We need the piece that sits between a levelling bolt and the granite table of a measuring machine.

- Below: the head of an upright M20 hexagon bolt, 30 mm across flats, 34.6 mm across corners and 12.5 mm high. Take its top face as the datum. The bolt turns under your part during levelling, so a spanner needs at least 6 mm of the head's height free.
- Above: a rubber disc, 98 mm in diameter, glued to your part and centred on the bolt. Its underside may lie anywhere from 8 to 20 mm above the datum.
- Load: half the granite, 8 kN, plus a 1000 kg workpiece straight above, so 18 kN downwards.
- Your part must not wander off the bolt head.

It stands indoors on a workshop floor. We use 1000 a year.

The cup spreads 18 kN from a small bolt head over a 98 mm rubber disc, a pressure of 2.4 MPa. It is turned from S235 bar, since every surface is round or flat.

The top is 100 mm across, with a 0.5 mm edge chamfer, so the whole disc is backed. A recess of 36 mm underneath clears the head's 34.6 mm corners. The bolt can turn, yet the cup stays centred within 0.7 mm. The recess is 5 mm deep and leaves 7.5 mm of the head for the spanner.

Above the recess 13 mm of steel remains. Treated as separate radial strips held at the head's flats, it sees about 125 MPa. That is a high estimate, because the ring also carries load around itself, and it lies under the 195 MPa yield of S235 in bar over 100 mm thick. The overall height is 18 mm. The lower outer edge has a 6 mm bevel.

The model, in build123d:

```python
"""Support cup. z = 0 is its lower rim; the datum, the top face of the bolt's head, lies at z = 5."""

import math
from build123d import *

CUP_D = 100
CUP_H = 18
CUP_RECESS_D = 36
CUP_RECESS = 5


def edges_through(points):
    """Lines and arcs in the XY plane, round (x, y) or (x, y, corner radius)."""
    corners, edges = [], []
    for k, (x, y, *radius) in enumerate(points):
        p = Vector(x, y)
        if not radius or not radius[0]:
            corners.append((p, None, p))
            continue
        a, b = ((Vector(*points[i % len(points)][:2]) - p).normalized() for i in (k - 1, k + 1))
        half, middle = math.acos(a.dot(b)) / 2, (a + b).normalized()
        corners.append((p + a * radius[0] / math.tan(half), p + middle * radius[0] * (1 / math.sin(half) - 1), p + b * radius[0] / math.tan(half)))
    for (start, middle, end), (following, _, _) in zip(corners, corners[1:] + corners[:1]):
        if middle is not None:
            edges.append(Edge.make_three_point_arc(start, middle, end))
        if (following - end).length > 1e-5:
            edges.append(Edge.make_line(end, following))
    return edges


def outline(points):
    return Wire(edges_through(points))


def face(points, *voids):
    return Face(outline(points), [outline(void) for void in voids])


def turned(profile, mode=Mode.ADD):
    """Revolves (radius, z) about z."""
    return revolve(Plane.XZ * face(profile), Axis.Z, mode=mode)


CUP_PROFILE = [(0, CUP_RECESS), (CUP_RECESS_D / 2, CUP_RECESS), (CUP_RECESS_D / 2, 0), (CUP_D / 2 - 6, 0), (CUP_D / 2, 6), (CUP_D / 2, CUP_H - 0.5), (CUP_D / 2 - 0.5, CUP_H), (0, CUP_H)]

with BuildPart() as cup:
    turned(CUP_PROFILE)

result = cup.part
```
